- Two cable sockets need a mount on the side of a round drive at the wearer's hip.
- Datum: the drive's axis, with 0 degrees at the middle of the mount.
- Housing: 104 mm across, with two M3 threads at −30 and +30 degrees, in one plane square to the axis.
- Sockets: M12 bodies with a 15 mm flange and a 14 mm nut. They reach 10 mm back from the flange and stand side by side, 22 mm apart.
- Both plugs point straight out from the drive.
- Leads of 2 and 3 mm come out of the drive beside the sockets, further along its axis, and must bend into their backs. Contacts are clicked in before a socket is mounted, and the leads may not be cut.
- Loads: plugging by hand, and the weight of two cables.
- Room: up to 90 mm from the axis without plugs, 25 mm along it.
- Eight a year, without special tools.

Because the sockets already hang on their leads, a closed hole won't do. Each seat is a 12.2 mm slot, open to one edge of the strip, so a wired socket slides in sideways and its nut is then tightened. Only 3.9 mm of sheet remains behind each seat; flange and nut clamp across it.

The shape is a bridge on two feet. The feet are rolled to the housing's 52 mm radius and take the M3 screws at 30 degrees. The legs rise along the radius, and the bridge's outer face lies 80 mm from the axis. That leaves 18 mm between socket and housing for the leads to turn.

One strip of 5052, 1.52 mm thick and 20 mm wide, does it all. 5052 takes the 2 mm inner bends without cracking, and cutting, rolling and bending need no tool of their own. The screw holes are drilled last, so they don't move with the bends.

CAD program (build123d, mm):

```python
"""Hip plug bracket."""

from math import cos, radians, sin
from build123d import *

STRIP = 1.52
THIN_R = 2  # inner bend radius
CLEAR = {2.5: 2.9, 3: 3.4, 4: 4.5, 5: 5.5, 6: 6.6, 8: 9}  # clearance holes, ISO 273
DRIVE_D = 104
BRACKET_ANGLE = 30
BRACKET_W = 20
SOCKET_D = 12
HIP_FEET, HIP_LEG, HIP_SOCKETS = (38, 24), 26, 22


def polar(radius, angle):
    return Vector(radius * cos(radians(angle)), radius * sin(radians(angle)))


def radial(angle, radius, z):
    """A place on a drive's side, with z pointing out."""
    return Rot(0, 0, angle) * Pos(radius, 0, z) * Rot(0, 90, 0)


def walk(start, heading, steps, thickness):
    """Points and headings along the middle of a strip. A step is a length, or a bend (inner radius, angle to the left)."""
    poses = [(Vector(start), heading)]
    for step in steps:
        point, way = poses[-1]
        if isinstance(step, tuple):
            radius, hand = step[0] + thickness / 2, 90 if step[1] > 0 else -90
            poses.append((point + polar(radius, way + hand) + polar(radius, way + step[1] - hand), way + step[1]))
        else:
            poses.append((point + polar(step, way), way))
    return poses


def strip_section(start, heading, steps, thickness):
    """The edge view of a bent strip."""
    poses = walk(start, heading, steps, thickness)
    faces = [[point + polar(thickness / 2, way + hand) for point, way in poses] for hand in (90, -90)]
    with BuildSketch() as section:
        with BuildLine():
            for points in faces:
                for k, step in enumerate(steps):
                    if isinstance(step, tuple):
                        TangentArc(points[k], points[k + 1], tangent=polar(1, poses[k][1]))
                    else:
                        Line(points[k], points[k + 1])
            Line(faces[0][0], faces[1][0])
            Line(faces[0][-1], faces[1][-1])
        make_face()
    return section.sketch


def band_start(angle):
    return polar((DRIVE_D + STRIP) / 2, angle), angle + 90


def hip_bracket_path():
    """A bridge on two curved feet."""
    foot, corner = (DRIVE_D / 2, HIP_FEET[0] - HIP_FEET[1]), (THIN_R, 90 + HIP_FEET[1])
    half = [foot, (THIN_R, -90), HIP_LEG, corner]
    span = -2 * walk(*band_start(-HIP_FEET[0]), half, STRIP)[-1][0].Y
    return *band_start(-HIP_FEET[0]), [*half, span, *half[::-1]], STRIP


def hip_sockets():
    top = walk(*hip_bracket_path())[4][0].X + STRIP / 2
    return [Pos(top, hand * HIP_SOCKETS / 2, 0) * Rot(0, 90, 0) * Rot(0, 0, 180) for hand in (-1, 1)]


path = hip_bracket_path()
sockets = hip_sockets()

with BuildPart() as bracket:
    extrude(strip_section(*path), BRACKET_W / 2, both=True)
    for socket in sockets:
        with BuildSketch(Plane(socket)):
            with Locations((BRACKET_W / 2, 0)):
                SlotCenterToCenter(BRACKET_W, SOCKET_D + 0.2)
        extrude(amount=-STRIP, mode=Mode.SUBTRACT)
    with Locations(*[radial(hand * BRACKET_ANGLE, DRIVE_D / 2, 0) for hand in (-1, 1)]):
        Hole(CLEAR[3] / 2, STRIP + 0.1)

result = bracket.part
```
